- Clamps a gripper's turning plate onto its hollow shaft while a rod slides through the middle.
- Heights are from the seat in the plate where the clamping force acts, up positive, in mm.
- Plate: Ø9.1 hole below the seat, Ø10.5 recess above it, open at +2.7.
- Shaft: its top is at −5.3; M9 × 0.5 inside down to −10.5, then Ø8.5 to a flat floor at −12.8.
- An O-ring 5.5 × 1.5 lies on that floor in a space 2 high, which this part closes.
- Rod: stainless, Ø5.96, 14.8 stroke; this part is its upper guide.
- A steel crosshead lands on the top at +3.0 with up to 229 N, each time the jaws shut. That height sets the grip.
- Tightened from above, before the crosshead is fitted.
- Greased. 600 a year.

Four jobs meet here: clamp, seal cover, rod guide and end stop. The rod guide decides the material, phosphor bronze against stainless steel. It is turned from bar with outside, thread and reamed bore in one chucking, so the rod runs true to the thread.

The bore is 6.0, which gives the rod 0.04 of play over the full 13.8 mm length. Below the thread a nose of Ø8.3, 1.2 long, enters the drilled part of the shaft and stops at −10.8, leaving the O-ring its 2 mm. About 4 mm of thread is engaged.

The head is Ø10.3 and 3 high. It stands 0.3 above the plate, so the crosshead lands on the screw and not on the plate. A slot across it, 1.5 wide and 1.2 deep, takes the driver, since the rod's bore leaves no room for a socket.

CAD program (CadQuery, mm):

```python
"""Hollow screw. Draws the turning plate onto the bearings, shuts the rod seal in and guides the rod. Origin: under its head."""

import cadquery as cq

LEAD = 0.3          # lead-in of bores, spigots and shaft ends
THICK_WIDTH = 2.0
LOWER_H = 27.5
DECK_H = 46                         # upper housing, from the joint face to the deck
NECK_H = 8
UPPER_H = DECK_H + NECK_H
ROD_BORE = 6
BEARING_W = 5
LIP_H = 1
LIP_Z = UPPER_H - BEARING_W - LIP_H
SHOULDER_H = 0.5
CAM_L = 19
SEAL_COLLAR_H = 4.2
SHAFT_SHOULDER = CAM_L + SEAL_COLLAR_H + SHOULDER_H
SHAFT_FLATS_L = 6.5
SHAFT_ROOM = 0.5                    # the flats' shoulder and the shaft's end clear the turning plate, which seats on the inner ring alone
SHAFT_L = SHAFT_SHOULDER + 2 * BEARING_W + LIP_H + SHAFT_FLATS_L - SHAFT_ROOM
GLAND_THREAD_D, GLAND_THREAD_DRILLED = 9, 7.5       # hollow screw, with the rod seal under it
GLAND_HEAD_D = 10.3
GLAND_HEAD_H = 3
GLAND_NOSE_D = 8.3
GLAND_NOSE_L = 1.2
GLAND_SLOT_W, GLAND_SLOT_H = 1.5, 1.2
GLAND_SEAT_Z = 10.8
PLATE_Z = LOWER_H + UPPER_H + SHOULDER_H
LOWER_BEARING_Z = LOWER_H + LIP_Z - BEARING_W
SHAFT_Z = LOWER_BEARING_Z - SHAFT_SHOULDER
GLAND_L = PLATE_Z + GLAND_SEAT_Z - (SHAFT_Z + SHAFT_L - GLAND_THREAD_DRILLED + THICK_WIDTH)


r, nose_z = GLAND_THREAD_D / 2, GLAND_NOSE_L - GLAND_L
screw = (
    cq.Workplane("XZ")
    .polyline([
        (ROD_BORE / 2 + LEAD, -GLAND_L),
        (GLAND_NOSE_D / 2, -GLAND_L),
        (GLAND_NOSE_D / 2, nose_z),
        (r, nose_z + r - GLAND_NOSE_D / 2),
        (r, 0),
        (GLAND_HEAD_D / 2, 0),
        (GLAND_HEAD_D / 2, GLAND_HEAD_H - LEAD),
        (GLAND_HEAD_D / 2 - LEAD, GLAND_HEAD_H),
        (ROD_BORE / 2, GLAND_HEAD_H),
        (ROD_BORE / 2, -GLAND_L + LEAD),
    ])
    .close()
    .revolve(360, (0, 0), (0, 1))
)
slot = (
    cq.Workplane("XY", origin=(0, 0, GLAND_HEAD_H))
    .rect(GLAND_SLOT_W, 2 * GLAND_HEAD_D)
    .extrude(-GLAND_SLOT_H)
)

result = screw.cut(slot)
```
